Job: hold the upper part of a robot's removable rear shell at a set distance from its frame, with the screw sunk out of sight.

Coordinates start at the floor under the drive axle's middle, +y to the rear. The frame's wall is at y 54, with an M4 rivet nut at x ±172, z 940. The shell is 3 mm ABS. Its inside lies at y 87.3 there and leans 3.1°, further back toward the top. The shell has an 8.5 mm hole on the same axis. Beyond x ±179 it curves round to the side. Formed walls scatter by some tenths.

The screw is an M4 × 16 cap head, 7 mm across and 4 high, driven from behind and undone at each service. A 200 N blow on the back may fall on one piece. Each robot takes two, so 400 a year.

The gap is 33.3 mm and the screw only 16 long, so the piece is a well. The screw drops in through the shell and clamps a 4 mm floor against the frame, which leaves 12 mm to pass into the rivet nut. The plastic shell itself isn't squeezed.

The tube is 14 mm outside and 8.5 inside, which clears the 7 mm head and leaves 2.75 mm of wall. A 200 N blow on the tube's ring of 97 mm² is 2 MPa.

At the shell it ends in a foot cut at 3.1°, so it lies parallel to the leaning wall. The foot is 36 mm tall but only 14.4 wide: the flat part of the shell ends at x 179, and the foot's edge reaches 179.2. That gives about 420 mm² for a gap-filling glue, set in a jig. The foot's face stands 0.5 mm off the shell's nominal inside, so the piece is 32.8 mm long on the screw's axis. At the full 33.3 mm the glue would have no room, and a wall formed some tenths further in would be pushed outward.

PA12 printed from powder makes the slanted foot without a tool, and it bonds well.

The part in OpenSCAD (millimetres):

```openscad
// Long boss. The origin lies on the frame's wall, on the screw's axis; z points to the robot's rear and y up.

$fn = 96;
eps = 0.01;

CLEAR_4 = 4.5;
WALL = 3;  // all formed shells
WAIST_Y = 85;
WAIST_Z = 745;
BACK_R = 3600;
TUBE = 20;
REAR_POST_Y = 44;
BOSS_Z = 940;
BOSS_D = 14;
BOSS_BORE = 8.5;
BOSS_FLOOR = 4;
BOSS_FOOT = 36;
BOSS_L = WAIST_Y - WALL - REAR_POST_Y - TUBE / 2;
BOSS_GLUE = 0.5;  // from the foot to the shell's nominal inside: takes up the scatter of the formed wall

angle = asin((BOSS_Z - WAIST_Z) / BACK_R);
back_z = WAIST_Y + BACK_R * (1 - cos(angle)) - REAR_POST_Y - TUBE / 2;  // outside of the rear shell
foot_z = back_z - (WALL + BOSS_GLUE) * cos(angle);

// A place on the inside of the rear shell, z along the shell's outward normal.
module on_foot() {
    translate([0, 0, back_z])
        rotate([angle, 0, 0])
            translate([0, 0, -WALL - BOSS_GLUE])
                children();
}

module slot(length, width) {
    hull()
        for (s = [1, -1])
            translate([0, s * (length - width) / 2])
                circle(d = width);
}

// A well for a recessed screw; its floor bears on the frame, its foot is bonded on the rear shell at that place.
module screw_boss() {
    difference() {
        union() {
            cylinder(d = BOSS_D, h = foot_z + 2);
            on_foot()
                translate([0, 0, -3])
                    linear_extrude(3 + 1)
                        slot(BOSS_FOOT, BOSS_D + 0.4);
        }
        // everything beyond the foot's face
        on_foot()
            translate([-BOSS_FOOT, -BOSS_FOOT, 0])
                cube([2 * BOSS_FOOT, 2 * BOSS_FOOT, 10]);
        translate([0, 0, BOSS_FLOOR])
            cylinder(d = BOSS_BORE, h = 3 * BOSS_L);
        translate([0, 0, -eps])
            cylinder(d = CLEAR_4, h = 3 * BOSS_FLOOR / 2);
    }
}

screw_boss();
```
